Bus B of a 208 V load center carries 200 A just in front of an earthed steel back. This part separates them and anchors the pins that hold the stack together. Datum: the middle stab, with z 0 on the steel; millimetres.

- Bus B: 2.5 thick, 70 wide, y −131 to 135, underside z 4. Its 23 wide neck climbs at y 147 to a pad with underside z 15.5, which ends at y 170 and carries an M6 stud at y 159.
- At least 5.5 through air from bus to steel.
- A moulded pan covers the bus at z 6.5. It has 9 mm sleeves at (±48.5, ±114.3), (−48.5, 57.2) and (48.5, −57.2).
- Pins of 4 mm enter the sleeves from the front. Their barbs, 5 across, catch at z 10.5 in the first four and z 12.5 in the others.
- Cooling air enters the pan's lower end, 44 wide.
- Room: |x| 72; beside the neck, 18.
- Yearly: 20,000.

The bus needs a closed sheet behind it and air along its back, so the part is a shallow tray. It is injection moulded in flame-retardant PBT with 30% glass, which forms plate, ribs and bosses in one shot.

The plate is 2.5 mm thick and runs 9 mm past the ends of the bus. A 2 mm rim round the bus reaches up to the pan, so the way from copper to steel leads over a wall. Only at the air inlet is there none; there the way runs 9 mm across the plate to its edge, still more than the 5.5 needed. Beside the neck the plate narrows to 34 mm to fit its room.

Five ribs, 1.5 mm high, carry the bus and leave channels between them. The lower rim is open over 44 mm, and warm air rises through.

A hollow pillar, 14 mm across, supports the neck's pad when a strap and nut are pushed onto the stud. Six bosses rise into the pan's sleeves. Each has a 4.2 mm mouth over a 6 mm bore, so the barbs spring out under a ledge, with 0.3 mm of play.

CAD program (FreeCAD, mm):

```python
"""Rear insulator."""

import FreeCAD as App
import Part
from FreeCAD import Vector
from math import radians, tan

DRAFT = 0.6
SIDES = (-1, 1)
PITCH, ROW_COUNT = 19.05, 15  # 3/4 inch plug-on branch breakers
ROWS = [(ROW_COUNT // 2 - i) * PITCH for i in range(ROW_COUNT)]
ROWS_B = ROWS[1::3]
RIB = 2
ROOT_R = 0.6
INSULATOR_T = 2.5
BUS_T = 2.5
BUS_TOP = 18
BUS_SEAT = BUS_TOP - BUS_T
GROOVE_H, GROOVE_RIB_XS, AIR_INLET_W = 1.5, (-31, -15.5, 0, 15.5, 31), 44  # air rises behind bus B
B_SEAT = INSULATOR_T + GROOVE_H
PAN_UNDER = B_SEAT + BUS_T
PAD_END = 170
B_HALF = 35
B_ENDS = (-131, 135)
B_NECK = 23
INSULATOR_MARGIN, TONGUE_MARGIN, PILLAR_D = 9, 5.5, 14  # of the rear insulator round bus B
STUD_Y = 159
PIN_X = 48.5
PIN_D = 4
PIN_GRIP = 7.5
PIN_END_PLAY = 0.3
SHIELD_PINS = [(-PIN_X, ROWS_B[1]), (PIN_X, ROWS_B[3])]
BUS_PINS = [(s * PIN_X, y) for s in SIDES for y in (ROWS_B[0], ROWS_B[4])]
PIN_BOSS_D, PIN_BOSS_BORE, PIN_BOSS_TOP, LEDGE_R = 8.5, 6, 15, 0.5
SHIELD_HALF = 56.5
SHIELD_T = 2


def outline(points, z):
    """A wire at z round square corners, each given as x, y and radius."""
    corners = [Vector(x, y, z) for x, y, radius in points]
    arcs = []
    for i, corner in enumerate(corners):
        radius = points[i][2]
        start = corner + (corners[i - 1] - corner).normalize() * radius
        end = corner + (corners[(i + 1) % len(corners)] - corner).normalize() * radius
        center = start + end - corner
        middle = center + (corner - center).normalize() * radius
        arcs.append((start, middle, end))
    edges = []
    for arc, following in zip(arcs, arcs[1:] + arcs[:1]):
        edges.append(Part.Arc(*arc).toShape())
        edges.append(Part.LineSegment(arc[2], following[0]).toShape())
    return Part.Wire(edges)


def around(middle, width):
    return (middle - width / 2, middle + width / 2)


def pad(xs, ys, zs, draft=DRAFT):
    """A drafted block, at full size on its root, the first of zs."""
    wires = []
    for z in zs:
        lean = abs(z - zs[0]) * tan(radians(draft))
        x1, x2 = xs[0] + lean, xs[1] - lean
        y1, y2 = ys[0] + lean, ys[1] - lean
        wires.append(Part.makePolygon([Vector(x1, y1, z), Vector(x2, y1, z), Vector(x2, y2, z), Vector(x1, y2, z), Vector(x1, y1, z)]))
    return Part.makeLoft(wires, True, True)


def pocket(xs, ys, zs):
    """A drafted pocket, at the given size on its floor, the first of zs."""
    return pad(xs, ys, zs, -DRAFT)


def bosses(places, d, zs, draft=DRAFT):
    """Drafted round bosses, d across on their roots, the first of zs."""
    height = abs(zs[1] - zs[0])
    radii = (d / 2, d / 2 - height * tan(radians(draft)))
    if zs[1] < zs[0]:
        radii = radii[::-1]
    return [Part.makeCone(radii[0], radii[1], height, Vector(x, y, min(zs))) for x, y in places]


def cored(places, d, zs):
    """Drafted round holes, d across on their floors, the first of zs."""
    return bosses(places, d, zs, -DRAFT)


def round_roots(shape, z, radius=ROOT_R):
    """Blends the ribs, walls and bosses that stand on a floor at z into it."""
    walls = [face for face in shape.Faces if face.CenterOfMass.z - z > 0.1]
    edges = [e for face in walls for e in face.Edges if all(abs(v.Z - z) < 0.01 for v in e.Vertexes)]
    return shape.makeFillet(radius, edges)


def tongued(margin, half, zs):
    """A drafted plate with a tongue, at full size on the first of zs."""
    wires = []
    for z in zs:
        lean = abs(z - zs[0]) * tan(radians(DRAFT))
        side, bottom, end = half - lean, B_ENDS[0] - margin + lean, PAD_END + margin - lean
        top, neck = B_ENDS[1] + margin - lean, B_NECK / 2 + min(margin, TONGUE_MARGIN) - lean
        right = [(side, bottom, RIB - lean), (side, top, RIB - lean), (neck, top, RIB + lean), (neck, end, RIB - lean)]
        wires.append(outline([(s * x, y, r) for s in SIDES for x, y, r in right[::s]], z))
    return Part.makeLoft(wires, True, True)


tray = tongued(INSULATOR_MARGIN, SHIELD_HALF, (0, INSULATOR_T))
wall = tongued(ROOT_R + RIB, B_HALF + ROOT_R + RIB, (INSULATOR_T, PAN_UNDER))
wall = wall.cut(tongued(ROOT_R, B_HALF + ROOT_R, (PAN_UNDER, INSULATOR_T)))
wall = wall.cut(pocket(around(0, AIR_INLET_W), (B_ENDS[0] - 2 * RIB, B_ENDS[0]), (INSULATOR_T, PAN_UNDER)))
tray = tray.fuse(wall)
# bus B lies on these ribs; the air between them leaves beside its neck
tray = tray.fuse([pad(around(x, RIB), (B_ENDS[0] + 3, B_ENDS[1] - 8), (INSULATOR_T, B_SEAT)) for x in GROOVE_RIB_XS])
for pins, seat in ((BUS_PINS, BUS_TOP), (SHIELD_PINS, BUS_TOP + SHIELD_T)):  # the pins' barbs catch under a ledge
    tray = tray.fuse(bosses(pins, PIN_BOSS_D, (INSULATOR_T, PIN_BOSS_TOP)))
    ledge = seat - PIN_GRIP + PIN_END_PLAY
    bores = cored(pins, PIN_BOSS_BORE, (ledge, 0))
    tray = tray.cut([b.makeFillet(LEDGE_R, [e for e in b.Edges if e.CenterOfMass.z > ledge - 0.01]) for b in bores])
    tray = tray.cut(cored(pins, PIN_D + 0.2, (PIN_BOSS_TOP, ledge)))
pillar = bosses([(0, STUD_Y)], PILLAR_D, (INSULATOR_T, BUS_SEAT))[0]  # carries the pad of bus B
pillar = pillar.cut(cored([(0, STUD_Y)], PILLAR_D - 2 * RIB, (INSULATOR_T, BUS_SEAT)))
tray = tray.fuse(pillar).removeSplitter()
tray = round_roots(tray, INSULATOR_T)

result = tray
Part.show(result)
```
